Please design the piece that holds one end of a toy robot's arm pin to its body shell. Each robot has four, front and rear of both arms: 800,000 a year. One shape for all four would help.

Datum: the arm's axis, with z measured outward from the shell's seam. The steel pin is 3 mm across and 26 long, centred on the seam. The arm's disc, 10.4 mm in radius, turns with its face at z = 2.4. The shell leaves a round opening of 10.75 mm radius that rounds over like a dome and ends at z = 16.65.

The shell offers a boss 4.4 mm across, 14.3 mm from the axis, with its face at z = 12 and a pilot for a 2.2 mm tapping screw. Braces round it start at z = 13.8. Its direction is mirrored from left to right.

A 90 N pull on the arm puts 45 N on each piece. The front pieces must find their pins blind as the shell closes.

Four places and 800,000 pieces a year call for one mould shape. Everything here is symmetrical about the line from pin to boss, so the same piece serves left, right, front and rear. It is moulded in black ABS.

The body is a dome of 10.6 mm radius with a 1.3 mm wall, 0.15 mm inside the shell's opening. Its rim at z = 2.6 leaves the arm's disc 0.2 mm to turn.

Inside stands the pin's seat, a 3.1 mm bore braced to the dome by four 1 mm ribs. It grips about 10 mm of pin, so 45 N gives 45 / (3 x 9.8) = 1.5 MPa. A 0.6 mm funnel at its mouth finds the pin blind.

A lug reaches out to the boss and fits over it by 1.6 mm. That socket takes a pull along the lug. Being round, it cannot stop a pull across the lug, which turns the piece about the boss with up to 45 x 14.3 = 640 N mm: the dome uses up its 0.15 mm of play and rests on the edge of the shell's opening, which takes that load. The screw only clamps. The screw's head sits in a well that opens toward the seam, so it is hidden once the shells close.

The model, in CadQuery:

```python
"""Shoulder. A dome with a ribbed seat for the arm's pin, and a lug along x that fits over a boss of the shell and is screwed to it."""

import math
import cadquery as cq

LIMB_WALL = 1.3
DRAFT = 1.0
PIN_DRAFT = 0.6
PLAY = 0.15  # between mouldings that fit each other
LEAD, FUNNEL = 0.3, 0.6  # lead-ins on pegs and bores, and on seats that are found blind
CLEAR_D = 2.5
BOSS_D, WELL_D, WELL_WALL, SEAT = 4.4, 5.0, 1.1, 1.3  # SEAT: the floor under a screw's head
OVAL_SECTION = [(math.cos(math.radians(a)), math.sin(math.radians(a))) for a in range(0, 91, 15)]
SHOULDER_R = 10.6
SHOULDER_DEEP = 16.5
SHOULDER_DISC, SHOULDER_PIN_D, SHOULDER_PIN_L = 2.4, 3, 26
SHOULDER_LUG, SHOULDER_LUG_DEEP, LUG_SOCKET = (14.3, 241), 12, 1.6  # lug: radius, and the boss's direction on the robot's left side, not used here: the lug is drawn along x


def lean(height, draft=DRAFT):
    return abs(height) * math.tan(math.radians(draft))


def prism(x0, x1, width, z0, z1, inset):
    """A block along x, width across at z0, with its sides moved inward by inset at z1."""
    return (
        cq.Workplane("XY", origin=((x0 + x1) / 2, 0, z0))
        .rect(x1 - x0, width)
        .workplane(offset=z1 - z0)
        .rect(x1 - x0 - 2 * inset, width - 2 * inset)
        .loft(ruled=True)
    )


def lathed(profile, at=(0, 0)):
    """A solid of revolution about z through the points (radius, z)."""
    return cq.Workplane("XZ").polyline(profile).close().revolve(360, (0, 0, 0), (0, 1, 0)).translate((*at, 0))


def pin(at, d, root, tip, draft=PIN_DRAFT):
    """A boss, peg or core pin, d across at its tip."""
    return lathed([(0, root), (d / 2 + lean(tip - root, draft), root), (d / 2, tip), (0, tip)], at)


def bore(at, d, z0, z1):
    return pin(at, d, z0, z1, 0)


def socket(at, d, mouth, end, lead=LEAD):
    """A bore with a lead-in at its mouth, d across at its end."""
    r = d / 2
    return lathed([(0, mouth), (r + lead, mouth), (r, mouth + math.copysign(lead, end - mouth)), (r, end), (0, end)], at)


def dome(radius, low, rim, top):
    """A round boss that rises from low to rim and closes in an oval cap at top."""
    cap = [(radius * c, rim + (top - rim) * s) for c, s in OVAL_SECTION[:-1]] + [(0, top)]
    return (
        cq.Workplane("XZ")
        .moveTo(0, low)
        .lineTo(radius + lean(rim - low), low)
        .lineTo(*cap[0])
        .spline(cap[1:], tangents=[(-lean(1), 1), (-1, 0)], includeCurrent=True)
        .close()
        .revolve(360, (0, 0, 0), (0, 1, 0))
    )


rim, at, top = SHOULDER_DISC + 0.2, (SHOULDER_LUG[0], 0), SHOULDER_LUG_DEEP + LUG_SOCKET

# the pin's seat and its crossed ribs, trimmed to the shell
rib = prism(-SHOULDER_R, SHOULDER_R, 1, rim + 0.4, SHOULDER_DEEP, -lean(SHOULDER_DEEP - rim - 0.4, PIN_DRAFT))
seat = (
    pin((0, 0), SHOULDER_PIN_D + 2.4, SHOULDER_DEEP, rim)
    .union(rib)
    .union(rib.rotate((0, 0, 0), (0, 0, 1), 90))
    .intersect(dome(SHOULDER_R - LIMB_WALL / 2, 0, rim + 0.1, SHOULDER_DEEP - LIMB_WALL / 2))
)

web_top = SHOULDER_LUG_DEEP - 1
shoulder = (
    dome(SHOULDER_R, rim, rim + 0.1, SHOULDER_DEEP)
    .union(pin(at, WELL_D + 2 * WELL_WALL - 0.3, rim, top))
    .union(prism(5, at[0] - WELL_D / 2, 2, rim, web_top, lean(web_top - rim)))
    .cut(dome(SHOULDER_R - LIMB_WALL, 0, rim + 0.1, SHOULDER_DEEP - LIMB_WALL))
    .union(seat)
    .cut(socket((0, 0), SHOULDER_PIN_D + 0.1, rim, SHOULDER_PIN_L / 2 + 0.1, FUNNEL))
    .cut(pin(at, WELL_D - 0.3, 0, SHOULDER_LUG_DEEP - SEAT))
    .cut(bore(at, CLEAR_D, 0, SHOULDER_DEEP))
    .cut(socket(at, BOSS_D + PLAY, top, SHOULDER_LUG_DEEP))
)

result = shoulder
```
